Surveyors reach a drone's camera, autopilot and wing locks through an opening in the top of its pod, and this lid closes it. With y aft from the rotors' midpoint and z up from the ground, the opening runs from y -85, where it is square and 140 mm wide with 10 mm corners, to a round end at y 238. Its half width is 73 mm at y -20 and 50, 70 at 130, 59 at 196 and 46 at 229. The pod's crown is at z 301 at y -80, 297 at 10, 284 at 100 and 260 at 220, and falls 11 to 14 mm toward the opening's sides. A ledge 1.4 mm below the outer surface reaches 5 mm in from the edge, with M3 threads at x ±62, y -73 and x ±40, y 222. The lid has to lie flush at 90 km/h, in sun and dust, and come off daily. We need 120 a year.

The lid continues a surface that curves both ways, so it is vacuum-formed from ASA sheet, which stands sun, and trimmed on the router.

The sheet is 1.2 mm thick. That leaves 0.2 mm over the ledge, so the lid can settle flush with the pod's crown without standing proud. From the front corners back to about y -20 the pod's wing fairings form the opening's sides, and a lid that followed only the crown would lie below them, by up to 2 mm near y -60. So the lid's sides rise there to follow the fairings, in strips some 3 mm wide. The ledge must rise under them by as much, to stay 1.4 mm below the outer surface and carry the rim; that is asked of its designer. The outline is 0.5 mm smaller than the opening all round, so a painted lid still drops in by hand.

Four 3.4 mm holes pass the M3 screws. Each is drilled square to the skin at its own place, so the screw head sits flat although the crown slopes. The lid has no ribs or turned-down edge: its double curve stiffens it, the ledge carries its rim, and a turned-down edge would strike that ledge.

The model, in FreeCAD:

```python
"""Rear hatch."""

import FreeCAD as App
import Part
from FreeCAD import Vector
import math

DRAFT = math.tan(math.radians(3))  # each shell leans away from its parting, so that it leaves its pattern
M3_CLEAR = 3.4
POD_WALL = 1.2
POD = [  # y, half width, belly, crown, widest line, fullness below and above it
    (-552, 9, 175, 193, 184, 2, 2), (-535, 21, 162, 212, 187, 2, 2), (-505, 37, 146, 236, 191, 2.1, 2.1),
    (-460, 54, 133, 260, 196, 2.3, 2.2), (-390, 72, 123, 282, 202, 2.6, 2.4), (-290, 84, 121, 295, 205, 2.8, 2.7),
    (-180, 90, 121, 300, 205, 2.8, 3.3), (-80, 90, 121, 301, 205, 2.8, 4.6), (10, 90, 121, 297, 205, 2.8, 4.8),
    (100, 90, 121, 284, 205, 2.8, 4), (220, 71, 139, 260, 203, 2.5, 2.9), (300, 49, 156, 244, 202, 2.2, 2.3),
    (358, 29, 173, 231, 202, 2, 2)]
HATCH_GAP = 0.5
REAR_HATCH = [(0, 238), (25, 237), (46, 229), (59, 196), (70, 130), (73, 50), (73, -20), (70, -85)]
REAR_HATCH_CORNER = 10
REAR_HATCH_SCREWS = [(side * x, y) for side in (1, -1) for x, y in ((62, -73), (40, 222))]
SHELF_Z = 212
ROOT_X, WING_Z, ROOT_LEAD_Y, ROOT_TRAIL_Y = 102, 258, -178.2, 121  # the wing's root
WING_UPPER = (8.8, 9.5, 9.3, 8.5, 7.1, 5.4, 3.6, 1.8, 0)  # per cent of the chord, at 20, 30 ... 100 per cent of it


def between(rows, at):
    """The row at a place between the given ones, on curves that never overshoot them."""
    k = min(max(sum(r[0] <= at for r in rows) - 1, 0), len(rows) - 2)
    step = rows[k + 1][0] - rows[k][0]
    t, values = (at - rows[k][0]) / step, []
    for i in range(1, len(rows[0])):
        rates = [(b[i] - a[i]) / (b[0] - a[0]) for a, b in zip(rows, rows[1:])]
        pairs = (rates[max(k - 1, 0)], rates[k]), (rates[k], rates[min(k + 1, len(rates) - 1)])
        p, q = (2 * a * b / (a + b) if a * b > 0 else 0 for a, b in pairs)
        if not 0 <= t <= 1:
            values.append(rows[k][i] + rates[k] * step * t)
            continue
        values.append((1 + 2 * t) * (1 - t) ** 2 * rows[k][i] + t * t * (3 - 2 * t) * rows[k + 1][i] + step * t * (1 - t) * ((1 - t) * p - t * q))
    return values


def inset_by(rows, at, wall):
    """How far each size of a row moves in for that wall: further where the outline slopes."""
    return [wall * math.hypot(1, (b - a) / 2) for a, b in zip(between(rows, at - 1), between(rows, at + 1))]


def quarter(depth, half, fullness, count=9):
    """Evenly spaced points (height, across) on a quarter section with draft, up to its crown."""
    fine = []
    for k in range(201):
        turn = k * math.pi / 400
        height = depth * math.sin(turn) ** (2 / fullness)
        fine.append((height, (half - DRAFT * height) * (math.cos(turn) ** (2 / fullness) if k < 200 else 0)))
    run = [0]
    for a, b in zip(fine, fine[1:]):
        run.append(run[-1] + math.dist(a, b))
    points = []
    for k in range(count):
        s = run[-1] * k / count
        i = sum(r <= s for r in run) - 1
        points.append(tuple(a + (b - a) * (s - run[i]) / (run[i + 1] - run[i]) for a, b in zip(fine[i], fine[i + 1])))
    return [*points, fine[-1]]


def arch(points):
    """A closed section: a smooth curve through the points, and its chord."""
    points = [Vector(*p) for p in points]
    curve = Part.BSplineCurve()
    curve.interpolate(Points=points, Parameters=[float(i) for i in range(len(points))])
    return Part.Wire([curve.toShape(), Part.makeLine(points[-1], points[0])])


def pod_points(y, wall):
    """(x, z) round the left side of the pod, from the belly to the crown."""
    half, belly, crown, mid, below, above = between(POD, y)
    in_half, in_belly, in_crown = inset_by(POD, y, wall)[:3]
    lower = quarter(half - in_half, mid - belly - in_belly, below)
    upper = quarter(half - in_half, crown - mid - in_crown, above)
    return [(x, mid - v) for x, v in lower] + [(x, mid + v) for x, v in upper[-2::-1]]


def pod_crown(wall, first, last):
    """The top of the pod from side to side, from which the hatches and their ledges are cut."""
    sections, count = [], round((last - first) / 22)
    for y in (first + (last - first) * k / count for k in range(count + 1)):
        side = pod_points(y, wall)[9:]
        sections.append(arch([(x, y, z) for x, z in side[:-1]] + [(-x, y, z) for x, z in side[::-1]]))
    return Part.makeLoft(sections, True, False, False, 8)


def wing_fairings(wall):
    """The tops of the wings' fairings on both sides of the pod, so far under their skin. They swell toward the pod."""
    sections = []
    for x in (55, ROOT_X - 2):
        swell = (ROOT_X - x) / 50
        lead, trail = ROOT_LEAD_Y - 8 * swell, ROOT_TRAIL_Y - 2 + 10 * swell
        chord, edge, points = trail - lead, 2.2 + 1.5 * swell, []
        for at, height in zip(range(20, 101, 10), WING_UPPER):
            rise = chord * height * (1 + 0.06 * swell) / 100 + edge * min(at / 30, 1)
            points.append((x, lead + chord * at / 100, WING_Z + rise - wall))
        sections.append(arch(points))
    left = Part.makeLoft(sections, True, True)
    return [left, left.mirror(Vector(0, 0, 0), Vector(1, 0, 0))]


def hatch_outline(half, corner, grow):
    """A hatch in plan: round at the first point of half, square with two rounded corners at the last."""
    curve = Part.BSplineCurve()
    curve.interpolate([Vector(x, y, 0) for x, y in half[::-1]] + [Vector(-x, y, 0) for x, y in half[1:]])
    edge = curve.toShape()
    first, last = edge.ParameterRange
    end_y = half[-1][1]

    def corner_centre(u):
        tangent = edge.tangentAt(u)
        return edge.valueAt(u) + Vector(-tangent.y, tangent.x, 0) * corner

    # the rounding meets the curve where its centre is one radius from the square end
    low, high = first, (first + last) / 2
    for _ in range(60):
        u = (low + high) / 2
        if corner_centre(u).y < end_y + corner:
            low = u
        else:
            high = u
    centre, touch = corner_centre(u), edge.valueAt(u)
    foot = Vector(centre.x, end_y, 0)
    way = (touch - centre) + (foot - centre)
    middle = centre + way * (corner / way.Length)

    side = curve.toShape(u, first + last - u)
    left_touch = Vector(-touch.x, touch.y, 0)
    left_middle = Vector(-middle.x, middle.y, 0)
    left_foot = Vector(-foot.x, foot.y, 0)
    outline = Part.Wire([
        side,
        Part.Arc(left_touch, left_middle, left_foot).toShape(),
        Part.makeLine(left_foot, foot),
        Part.Arc(foot, middle, touch).toShape(),
    ])
    return Part.Face(outline).makeOffset2D(grow)


def skin_frame(body, start, way):
    """The point on a body's skin where a line from start meets it, and the skin's normal there."""
    inside = body.common(Part.makeLine(start, start + way * 400))
    point = min((v.Point for v in inside.Vertexes), key=lambda p: (p - start).Length)
    face = min(body.Faces, key=lambda f: f.distToShape(Part.Vertex(point))[0])
    return point, face.normalAt(*face.Surface.parameter(point))


def hatch_crown(wall):
    return pod_crown(wall, REAR_HATCH[-1][1] - 20, REAR_HATCH[0][1] + 20)


crown = hatch_crown(0)
lid = crown
for fairing in wing_fairings(0):  # they stand above the crown at the lid's front sides
    lid = lid.fuse(fairing)

plan = hatch_outline(REAR_HATCH, REAR_HATCH_CORNER, -HATCH_GAP)
plan.translate(Vector(0, 0, SHELF_Z))
lid = lid.common(plan.extrude(Vector(0, 0, 100)))

lid = lid.cut(hatch_crown(POD_WALL))
for fairing in wing_fairings(POD_WALL):
    lid = lid.cut(fairing)

for x, y in REAR_HATCH_SCREWS:
    point, normal = skin_frame(crown, Vector(x, y, 400), Vector(0, 0, -1))
    lid = lid.cut(Part.makeCylinder(M3_CLEAR / 2, 8, point - normal * 4, normal))

result = lid.removeSplitter()
Part.show(result)
```
